A crop spraying drone finds its position and heading with two small satellite antennas, one on each side of the nose. This part holds one of them upright.

- Datum: the antenna's axis where it meets the frame plate, z up, x along the neighbouring arm hinge.
- Two M5 frame bolts enter the plate from above at x −12, y ±19.5. Their heads, 8.5 mm across, may clamp this part.
- The antenna weighs 16 g. It has a plug-in stem 10 mm in diameter and 14 mm long under a 19 mm body that stands 45 mm high.
- Its seat must be at least 40 mm above the plate.
- A 2.5 mm lead runs down from the stem and leaves low down toward −x, through a push-in grommet for an 8 mm hole.
- Rotor vibration, spray and daily hosing.
- 400 a year.

The frame bolts are already there, so the mast borrows them and needs no holes of its own in the plate. I mill it in one piece from 6061-T6 and anodise it. A bent bracket would need a separate socket for the stem.

The foot is a 12 mm wide bar, 51 mm long and 4 mm thick, with two 5.5 mm holes. It runs into a 20 mm disc under the post through 6.5 mm radii, which a normal cutter leaves and which ease the corner where vibration would start a crack.

The post is 16 mm in diameter and 48 mm high. A 10.2 mm bore from the top takes the antenna's stem with room for adhesive and leaves a wall of 2.9 mm. The bore stops at the top of the foot, so the lead has a covered channel down to an 8 mm side hole centred 10 mm above the plate. That hole faces −x and takes the grommet, so the lead does not chafe on a metal edge.

The model, in CadQuery:

```python
"""Antenna mast. z up from the main plate, x along the front hinge."""

import cadquery as cq

BOLT_HOLE = 5.5
NOTCH_R = 6.5
BLOCK_BOLT = 19.5
UPRIGHT_BOLTS = [(x, s * BLOCK_BOLT) for x in (-32, -62) for s in (1, -1)]  # frame bolts at the arm hinges, measured from the hinge as MAST_X is; the mast uses the first two of UPRIGHT_BOLTS
MAST_X, MAST_H, MAST_D, MAST_FOOT = -20, 48, 16, 4
MAST_BORE, MAST_PORT = 10.2, (8, 10)  # the way out for the lead: diameter and height
SIDES = (1, -1)

MAST_HOLES = [(UPRIGHT_BOLTS[0][0] - MAST_X, s * BLOCK_BOLT) for s in SIDES]

(port, high), rim = MAST_PORT, MAST_D / 2 + 2

foot = (
    cq.Workplane("XY")
    .center(MAST_HOLES[0][0], 0)
    .slot2D(2 * BLOCK_BOLT + 12, 12, 90)
    .extrude(MAST_FOOT)
    .union(cq.Workplane("XY").circle(rim).extrude(MAST_FOOT))
    .edges("|Z")
    .edges(cq.selectors.BoxSelector((-7, -rim, -1), (-5, rim, MAST_FOOT + 1)))
    .fillet(NOTCH_R)
    .faces(">Z")
    .workplane(origin=(0, 0, 0))
    .pushPoints(MAST_HOLES)
    .hole(BOLT_HOLE)
)

mast = (
    foot.union(cq.Workplane("XY").circle(MAST_D / 2).extrude(MAST_H))
    .faces(">Z")
    .workplane(origin=(0, 0, 0))
    .hole(MAST_BORE, MAST_H - MAST_FOOT)
    .cut(cq.Workplane("YZ", origin=(0, 0, high)).circle(port / 2).extrude(-MAST_D))
)

result = mast
```
